- The part joins a motor-driven coupling to a gearbox's input pinion and runs in the gearbox's top bearing.
- Heights are from the pinion's collar, upward.
- Pinion: a plain stub, Ø12.03 and 12.5 long, enters from below.
- Bearing: 25 × 37 × 7 with C3 clearance, from 2.5 to 9.5. It must locate the shaft both ways. Below it the housing bore is Ø34.
- Lip seal for a Ø28 shaft, from 11 to 18.
- Coupling disc: acetal, its lower face at 19, bore Ø16, with a slot 8 wide and 4.5 deep right across. The disc must be free to slide along its slot, to take up misalignment.
- Motor shaft: Ø14, comes down through the disc and ends at 15. It must not touch.
- Torque 1.27 N·m, 3.8 N·m at peak, at 3,000 rpm.
- Oil below the seal, dust above.
- 400 a year.

Four jobs share 23 mm of length: gripping the pinion, carrying a bearing, running under a seal and driving the disc. The hub is turned from 42CrMo4, which can be induction hardened on the seal's land. The bore is then ground. The land and bearing seat are ground only after the pinion is pressed in, as it swells the seat by 0.03 × 12/25 = 0.014 mm. Ground before, the seat would grip the bearing with 0.024 mm of interference instead of 0.01, and could use up all its clearance.

The Ø12 bore takes the pinion's stub with 0.03 mm of interference, so no key weakens either part. From 13 mm up the bore opens to Ø16, which clears the motor shaft by 1 mm all round and ends 2 mm below it.

The bearing seats on Ø25.01 against the step to the Ø28 land. A snap ring in a groove, Ø24 and 1.3 wide, holds it from below.

Two tenons, 7.97 wide and 4 high, are milled on the top end to slide in the disc's slot. At peak they press on the acetal with 190 N each over about 21 mm², or 9 MPa. Their edges have a 0.5 mm lead-in. The seal goes on from above, over the tenons, and their milled corners, at Ø27 about as wide as its free lip, can cut it. So it is slid on over a thin fitting sleeve, Ø28.5 outside and tapered at its top, which covers the tenons down to the land and is then drawn off upward.

The part in FreeCAD (millimetres):

```python
"""Input hub. Carries the 6805 and the seal's land, and is the coupling's lower half."""

import FreeCAD as App
import Part
from FreeCAD import Vector

PRESS = 0.01
PILOT = 0.03
LEAD = 0.5  # lead-in chamfer
INPUT_BEARING = (25, 37, 7)  # 6805 C3
INPUT_SEAL = (28, 38, 7)  # slid on over a thin fitting sleeve, as the tenons' corners can cut its lip
INPUT_STUB_D = 12
INPUT_SEAT, INPUT_HUB_FLOOR, INPUT_HUB_L = 2.5, 13, 19  # the floor lies 2 under the motor's shaft
SNAP_RING, SNAP_GROOVE = (24, 27.5, 1.2), 1.3
COUPLING_D = 34
COUPLING_BORE = 16
TENON_W = 8
TENON_D = 27
TENON_H = 4


def chamfered(path):
    """A turned contour (diameter, z[, chamfer]) as points (0, radius, z). Its ends count as meeting a face."""
    points, out = [Vector(0, p[0] / 2, p[1]) for p in path], []
    for k, (p, given) in enumerate(zip(points, path)):
        size = given[2] if len(given) > 2 else 0
        if not size:
            out.append(p)
            continue
        for j in (k - 1, k + 1):
            if 0 <= j < len(points):
                way = (points[j] - p).normalize()
            else:
                way = Vector(0, 1 if size < 0 else -1, 0)
            out.append(p + way * abs(size))
    return out


def section(outside, inside):
    """Half the section of a turned piece; both contours rise along z. A bore's mouth takes a negative chamfer."""
    points = chamfered(outside) + chamfered(inside)[::-1]
    return Part.Face(Part.makePolygon(points + points[:1]))


# The bearing's seat and the seal's land are ground to size after the pinion is pressed in, as it swells the seat
INPUT_SHOULDER = INPUT_SEAT + INPUT_BEARING[2]
INPUT_HUB_TURNED = (
    [(INPUT_BEARING[0] + PRESS, 0, 0.3), (INPUT_BEARING[0] + PRESS, INPUT_SEAT - SNAP_GROOVE), (SNAP_RING[0], INPUT_SEAT - SNAP_GROOVE), (SNAP_RING[0], INPUT_SEAT),
     (INPUT_BEARING[0] + PRESS, INPUT_SEAT), (INPUT_BEARING[0] + PRESS, INPUT_SHOULDER), (INPUT_SEAL[0], INPUT_SHOULDER), (INPUT_SEAL[0], INPUT_HUB_L - 1),
     (TENON_D, INPUT_HUB_L), (TENON_D, INPUT_HUB_L + TENON_H, LEAD)],
    [(INPUT_STUB_D, 0, -LEAD), (INPUT_STUB_D, INPUT_HUB_FLOOR), (COUPLING_BORE, INPUT_HUB_FLOOR), (COUPLING_BORE, INPUT_HUB_L + TENON_H, -LEAD)],
)


def beside_tenons(height):
    """What is milled from a hub's end to leave two tenons, with a lead-in, along x; their roots lie on z = 0."""
    half = (TENON_W - PILOT) / 2
    profile = [(half, 0), (COUPLING_D, 0), (COUPLING_D, height), (half - LEAD, height), (half, height - LEAD), (half, 0)]
    face = Part.Face(Part.makePolygon([Vector(-COUPLING_D, y, z) for y, z in profile]))
    waste = face.extrude(Vector(2 * COUPLING_D, 0, 0))
    return Part.makeCompound([waste, waste.mirror(Vector(0, 0, 0), Vector(0, 1, 0))])


hub = section(*INPUT_HUB_TURNED).revolve(Vector(0, 0, 0), Vector(0, 0, 1), 360)
hub = hub.cut(beside_tenons(TENON_H).translated(Vector(0, 0, INPUT_HUB_L)))

result = hub
Part.show(result)
```
